An upright thruster on an underwater vehicle sits in a hole in a 30 mm plastic deck, and this piece ties its inboard side down when it pushes upwards. Take the deck's top and the thruster's flat mounting face as datums: an M8 thread enters that face 15 mm below the deck's top, and two M6 bolts pass through the deck 18 mm behind the face, 26 mm to each side. A notch in the deck, 34 mm wide, gives 16 mm of room behind the face, and a foam block begins 34 mm behind it; half of the 170 N thrust, 85 N, comes here, in sea water, and we need 60 a year.

One bent strip joins a vertical face to a horizontal one, so I cut a T from 3 mm stainless 316 and bend its leg down. That needs no weld and no tooling.

The leg is 30 mm wide, which leaves 2 mm each side in the notch, and reaches 26 mm below the deck's top, with a 9 mm hole at 15 mm. The foot is 72 mm wide, so that its two 6.6 mm holes land on solid deck beside the notch. It ends 28 mm behind the face, clear of the foam.

The upward pull acts 18 mm from the bolts: 85 × 18 = 1,530 N mm. Even the narrow 30 × 3 mm strip, of 45 mm³, would carry all of that at 34 MPa. An M8 head on the leg reaches 11 mm back, inside the notch's 16.

CAD program (CadQuery, mm):

```python
"""Duct bracket. Its foot lies on the deck's top, at z = 0, and its leg on the thruster's mounting face, at x = 0."""

import cadquery as cq

CLEAR = {3: 3.4, 4: 4.5, 5: 5.5, 6: 6.6, 8: 9, 10: 11, 12: 13.5}
DECK_T = 30
BRACKET_T, BRACKET_BEND_R, BRACKET_W, BRACKET_LEG, BRACKET_FOOT, BRACKET_BOLT = 3, 3, 30, 26, (20, 72), (18, 26)


def bracket_foot():
    reach, side = BRACKET_BOLT
    return (
        cq.Workplane("XY")
        .center(-reach, 0)
        .rect(*BRACKET_FOOT)
        .extrude(BRACKET_T)
        .edges("|Z")
        .fillet(5)
        .faces(">Z")
        .workplane(origin=(-reach, 0, BRACKET_T))
        .pushPoints([(0, -side), (0, side)])
        .hole(CLEAR[6])
    )


t, r, back = BRACKET_T, BRACKET_BEND_R, -BRACKET_BOLT[0]
bracket = (
    cq.Workplane("XZ")
    .moveTo(back, 0)
    .lineTo(-t - r, 0)
    .tangentArcPoint((-t, -r), relative=False)
    .lineTo(-t, -BRACKET_LEG)
    .lineTo(0, -BRACKET_LEG)
    .lineTo(0, -r)
    .tangentArcPoint((-t - r, t), relative=False)
    .lineTo(back, t)
    .close()
    .extrude(BRACKET_W / 2, both=True)
    .union(bracket_foot())
    .faces(">X")
    .workplane(origin=(0, 0, -DECK_T / 2))
    .hole(CLEAR[8], t)
)

result = bracket
```
